A drone's front arm is a channel, open below, with a motor pod at its end. This part closes it and forms the landing leg. 30,000 a year. Datum: hinge axis, y along the arm, x outward, z from the knuckle's underside; mm.

- Channel's inner faces: x 6.2 at y 0 to 11.3 at y 80.7; x -3.4 at y 0 to 2.3 at y 86.7. Pod: radius 9.2 about (11.2, 88).
- Lower edge: z -2.8 at y 12 to -1.6 at y 76.7, then level. Keep clear of the thin root, y below 14 outside and 23 inside.
- Ledges in the pod, 2.2 above that edge.
- Screw bosses, 3.4 across: (4.2, 30), face z 0.1; (5.9, 91.1), face z 1.0. Thread-forming screws 1.7 x 5, head 3.2 x 1.4.
- Ground z -34.6; rubber pad 1 thick at (12.9, 90.6), stub 2.9 x 3.7.
- Inside the leg: antenna 24 x 2.6 x 0.4 and its lead.
- Landing: 10 N at the foot, any direction.
- The arm must resist twist.

Two jobs meet here: closing the channel into a stiff tube, and passing the leg's load into it. One painted ABS moulding does both.

The strip is 1.1 mm thick with a rim 2.2 mm high. Bonded all along that rim with a 0.05 mm gap, it makes the open section a tube. Two screws in sunk seats draw it home while the bond sets, one of them beside the leg.

The leg is a hollow taper with 1 mm walls, 8.2 x 9.8 mm at the root and 5 x 5.8 at the tip. It is open at both ends: the antenna goes in from above and the pad's stub from below, and the mould's core can draw. With 10 N sideways, 10 x 33 = 330 N·mm on about 62 mm³ gives 5 MPa at the root.

A thin floor alone would flex around the leg, so ribs continue its four walls across the pod to the rim.

CAD program (build123d, mm):

```python
"""Leg cover left."""

import math
from functools import cache
from build123d import *

CUT, CLIP = Mode.SUBTRACT, Mode.INTERSECT
SIDES = (1, -1)
THIN = 1.0
ARM_WALL = 0.9
DRAFT, SHUT_OFF = 1.0, 3.0                  # openings across which a mould's halves shut on each other have leaning edges
CLEAR = 2.0
HEAD = 3.6
GLUE_GAP = 0.05
KNUCKLE_R = 7.0
FRONT = dict(hinge=(27.7, -23.0, 34.6), turn=0, swing=110, motor=(11.2, 88.0), outer=((7.1, 0), (12.2, 80.7)), inner=((-4.3, 0), (1.4, 86.7)),
             top=((12, 9.5), (38.7, 8.2), (76.7, 6.6)), bottom=((12, -2.8), (76.7, -1.6)), step=((14, 14.3), (4.5, 13.7), (-3.4, 22.7)),
             stop=27, pad=40, screw=30, bar=-12.7, blades=(176.3, 179.5), folds=([-3, 191], [-248, 3]))
POD_R = 10.1
POD_BLEND = 2.0
COVER_FROM = 12.0
COVER_THICK = 1.1
COVER_CUP = 1.6
COVER_LIP = 2.2                             # height of the rim by which a cover is bonded into its arm
LEG_SCREW = (6.1, 150)
LEG_ROOT, LEG_TIP, LEG_PAD = (2.2, 2.2, 8.2, 9.8, 2.0), (1.7, 2.6, 5.0, 5.8, 1.5), 1.0       # x and y from the motor, width, length, corner radius


def lean(height, angle=DRAFT):
    return abs(height) * math.tan(math.radians(angle))


def polar(r, angle):
    return r * math.cos(math.radians(angle)), r * math.sin(math.radians(angle))


def along(points, u):
    """The height of a broken line at u."""
    for (a, p), (b, q) in zip(points, points[1:]):
        if u <= b:
            return p + (q - p) * (u - a) / (b - a)
    return points[-1][1]


FROM_SIDE = Plane.YZ        # sketch (y, z), normal +x


def prism(points, start, end, plane=Plane.XY, mode=Mode.ADD):
    """A polygon extruded between two offsets of its plane."""
    with BuildSketch(plane.offset(start)) as outline:
        Polygon(*points, align=None)
    extrude(outline.sketch, amount=end - start, dir=plane.z_dir, mode=mode)


def post(x, y, root, tip, d, plane=Plane.XY, mode=Mode.ADD, draft=0.6):
    """A drafted boss or recess, d across at its tip."""
    with Locations(Plane(plane.from_local_coords((x, y, root)), z_dir=plane.z_dir * (tip - root))):
        Cone(d / 2 + lean(tip - root, draft), d / 2, abs(tip - root), align=(Align.CENTER, Align.CENTER, Align.MIN), mode=mode)


def rod(x, y, start, end, d, plane=Plane.XY, mode=Mode.ADD):
    with Locations(plane.location * Pos(x, y, (start + end) / 2)):
        Cylinder(d / 2, abs(end - start), mode=mode)


def screw_cup(x, y, face, seat, mode=CUT):
    """The counterbore and hole of a screw that is driven upward; its head bears at seat."""
    post(x, y, face - 1, seat, HEAD, mode=mode)
    rod(x, y, seat, seat + 3, CLEAR, mode=mode)


def beam_x(edge, y):
    (xa, ya), (xb, yb) = edge
    return xa + (xb - xa) * (y - ya) / (yb - ya)


def beam_middle(arm, y):
    return (beam_x(arm["outer"], y) + beam_x(arm["inner"], y)) / 2


def arm_solid(arm, inset, low=-4, high=12, knuckle=True, draft=DRAFT):
    """Knuckle, beam and pod in plan, drafted upward from the knuckle's underside."""
    d, start = inset + low * lean(1, draft), 1 if knuckle else COVER_FROM
    outer, inner = arm["outer"], arm["inner"]
    with BuildSketch(Plane.XY.offset(low)) as plan:
        Polygon((beam_x(outer, start) - d, start), (outer[1][0] - d, outer[1][1]), (inner[1][0] + d, inner[1][1]), (beam_x(inner, start) + d, start), align=None)
        if knuckle:
            Polygon((0, 0), polar(KNUCKLE_R - d, -8), (beam_x(outer, start) - d, start), (0, start), align=None)
            Circle(KNUCKLE_R - d)
        with Locations(arm["motor"]):
            Circle(POD_R - d)
        fillet(plan.vertices().filter_by_position(Axis.Y, 60, arm["motor"][1] - 1), POD_BLEND + d)
    with BuildPart() as solid:
        extrude(plan.sketch, amount=high - low, dir=(0, 0, 1), taper=draft)
    return solid.part


def root_plan(arm, grow=0.0):
    """The plan of the arm's thin root, of which the cover keeps clear."""
    step = [(x, y + grow) for x, y in arm["step"]]
    return [(-14, -20), (14, -20), *step, (-14, step[-1][1])]


def under_arm(arm, rise=0.0, mode=Mode.ADD, root=True):
    """All that lies under the arm's lower edge, raised by rise."""
    bottom = [(y, z + rise) for y, z in arm["bottom"]]
    prism([(-20, -60), (120, -60), (120, bottom[-1][1]), *bottom[::-1], (-20, bottom[0][1])], -30, 40, FROM_SIDE, mode)
    if root:
        with BuildSketch() as plan:
            Polygon(*root_plan(arm), align=None)
        extrude(plan.sketch, amount=5, dir=(0, 0, -1), taper=-SHUT_OFF, mode=mode)


def cover_screws(arm):
    """Place of each cover screw, and the height at which its head bears; a leg has one beside it."""
    places = [(beam_middle(arm, arm["screw"]) + 0.9, arm["screw"])]
    if arm is FRONT:
        places.append(tuple(Vector(arm["motor"]) + polar(*LEG_SCREW))[:2])
    return [(x, y, along(arm["bottom"], y) + COVER_CUP) for x, y in places]


def leg_body(inset, past=0.0):
    """The leg as a solid, from the cover down to its pad."""
    root, tip, ends = FRONT["bottom"][-1][1], LEG_PAD - FRONT["hinge"][2], []
    for z in (root + THIN / 2 + past, tip - past):
        x, y, wide, long, r = (a + (b - a) * (root - z) / (root - tip) for a, b in zip(LEG_ROOT, LEG_TIP))
        with BuildSketch(Plane.XY.offset(z)) as end:
            with Locations(Vector(FRONT["motor"]) + (x, y)):
                RectangleRounded(wide - 2 * inset, long - 2 * inset, r - inset)
        ends.append(end.sketch)
    with BuildPart() as leg:
        loft(ends, ruled=True)
    return leg.part


def build_cover(arm):
    """The strip that closes the arm from below. Bonded all along its rim, it makes a tube of the channel, stiff in twist"""
    (mx, my), low, inset = arm["motor"], arm["bottom"][-1][1], ARM_WALL + GLUE_GAP
    with BuildPart() as ribs:       # they carry a leg's walls across the pod to the rim
        x, y, wide, long, _ = LEG_ROOT
        for side in SIDES:
            with Locations((mx + x + side * (wide - THIN) / 2, my, low)):
                Box(THIN, 2 * POD_R, 4 * COVER_LIP)
            with Locations((mx, my + y + side * (long - THIN) / 2, low)):
                Box(2 * POD_R, THIN, 4 * COVER_LIP)
        rod(mx, my, low - 5, low + 5, 2 * (POD_R - inset), mode=CLIP)
    with BuildPart() as trough:
        add(arm_solid(arm, inset + THIN, -5, knuckle=False, draft=0))
        under_arm(arm, COVER_THICK, CUT, root=False)
        if arm is FRONT:
            add(ribs.part, mode=CUT)
    with BuildPart() as cover:
        under_arm(arm, COVER_LIP, root=False)
        under_arm(arm, 0, CUT, root=False)
        add(arm_solid(arm, inset, knuckle=False), mode=CLIP)
        add(trough.part, mode=CUT)
        prism(root_plan(arm, 0.2), -5, 5, mode=CUT)
        for sx, sy, seat in cover_screws(arm):
            post(sx, sy, seat - COVER_CUP + THIN / 2, seat + THIN, HEAD + 1.8)
            screw_cup(sx, sy, seat - COVER_CUP, seat)
        if arm is FRONT:
            add(leg_body(0))
            add(leg_body(THIN, 1), mode=CUT)
    return cover.part


@cache
def make_leg_cover_left():
    return build_cover(FRONT)


result = make_leg_cover_left()
```
